- Users must be able to exchange 19 inch instruments in a bay of 32 units. This part holds their panels along one side of the opening; a second one serves the other side.
- Hole pattern to EIA-310: units of 44.45 mm, each with holes at its middle and 15.875 above and below. The two columns are 465.1 apart.
- The posts' inner faces are 486 apart, so each column lies 10.45 from its post. The opening is 1,422.4 high between cross tubes.
- Panels are 3 thick, and their faces lie flush with the posts' front. They are held by M5 × 10 screws.
- Instrument cases 430 wide must pass between the two sides.
- Worst hanging load: a two-unit instrument of 6 kg, its centre 130 behind the panel, on screws 76.2 apart in height.
- 40 a year.

What matters here is a true column of threads at the standard pitch. I use 18 × 3 flat bar in S235, sawn, drilled and tapped, and welded by its edge to the post. It sits 3 mm behind the post's front, so the panels finish flush.

There are 96 M5 holes, three for each unit, so an instrument can go at any height. The column lies 1.45 mm off the bar's middle. Turned over, the same bar fits the other side.

The 18 mm width leaves 5 mm of steel beyond each hole and 10 mm beside a 430 mm case. At 1,420.4 mm long, the bar has 1 mm to spare at each end of the opening.

Three millimetres hold 3 / 0.8 = 3.75 turns of thread. The hanging instrument pulls its two lower screws with 59 × 130 / 76.2 = 100 N, or 50 N each. At the post, over one hole pitch, that gives 50 × 10.45 / (15.9 × 3² / 6) = 22 MPa.

CAD program (FreeCAD, mm):

```python
"""Tall rail, centred on the origin: y runs up the bay, and the edge at +x is welded to the post."""

import FreeCAD as App
import Part
from FreeCAD import Vector


def row(n, pitch, middle=0):
    return [middle + (k - (n - 1) / 2) * pitch for k in range(n)]


U = 44.45
RACK_HOLES = 465.1
RACK_EDGE = 6.35
TALL_UNITS = 32
OPENING = 486
RAIL_W, RAIL_T = 18, 3

units = TALL_UNITS
length = units * U - 2

hole_x = RACK_HOLES / 2 - (OPENING - RAIL_W) / 2
rail = Part.makeBox(RAIL_W, length, RAIL_T, Vector(-RAIL_W / 2, -length / 2, -RAIL_T / 2))
holes = [
    Part.makeCylinder(5 / 2, 2 * RAIL_T, Vector(hole_x, y, -RAIL_T))
    for unit in row(units, U)
    for y in row(3, U / 2 - RACK_EDGE, unit)
]
rail = rail.cut(holes)

result = rail
Part.show(result)
```
